This piece joins a lifting column to the chassis of a mobile machine.

Datum: the column's axis, on the chassis's top face. The column's fixed tube is 150 × 175 mm (x × y), and M8 threads run up into its end at (±63.5, ±76). The chassis is 12 mm steel with M8 threads at (±100, ±70), and has 18 mm holes under the column's four threads.

A moving tube, 175 × 200 mm with 4 mm walls, slides outside the fixed one. At its lowest it must land on your piece and on nothing else.

Worst load: someone pushes the top of the machine sideways with 220 N, about 1.19 m above the joint, which makes 261 N m about y.

Room: x within ±145, y from −220 to +108, except for two M8 screw heads, 13 mm wide and 8 mm high, which stand on the chassis at (±130, −33). Dry, under covers. Make it for 40 machines a year, one in each.

Column and chassis need screws from opposite sides, so a plain plate goes between them. The column is bolted to it first, from below, and those screw heads then sink into the chassis's 18 mm holes. Four more screws hold the plate down from above.

The sideways push pulls on two column screws with 261 N m / 127 mm / 2, or about 1,030 N each. The nearest chassis screw is 36.5 mm further out. Over half the plate's depth, less the hole, that bends a strip of 86 × 10 mm with 38 N m: 26 MPa. 6061-T6 takes that easily and needs no paint here.

The outline is 224 × 190 mm with 6 mm corners, laser cut, with eight drilled 9 mm holes. The moving tube lands with its side walls at x = 83.5 to 87.5. The chassis screws' heads begin at 93.5, so they stay 6 mm clear of it.

CAD program (CadQuery, mm):

```python
"""Foot plate."""

import cadquery as cq

INNER_PORT = (63.5, 76)
FOOT_PLATE, FOOT_BOLT = (224, 190, 10), (100, 70)
CLEAR = {3: 3.4, 4: 4.5, 5: 5.5, 6: 6.6, 8: 9, 10: 11}


def four(x, y):
    return [(x, y), (-x, y), (-x, -y), (x, -y)]


w, d, t = FOOT_PLATE
result = (
    cq.Workplane("XY")
    .box(w, d, t, centered=(True, True, False))
    .edges("|Z")
    .fillet(6)
    .faces(">Z")
    .workplane(origin=(0, 0, t))
    .pushPoints(four(*FOOT_BOLT) + four(*INNER_PORT))
    .hole(CLEAR[8])
)
```
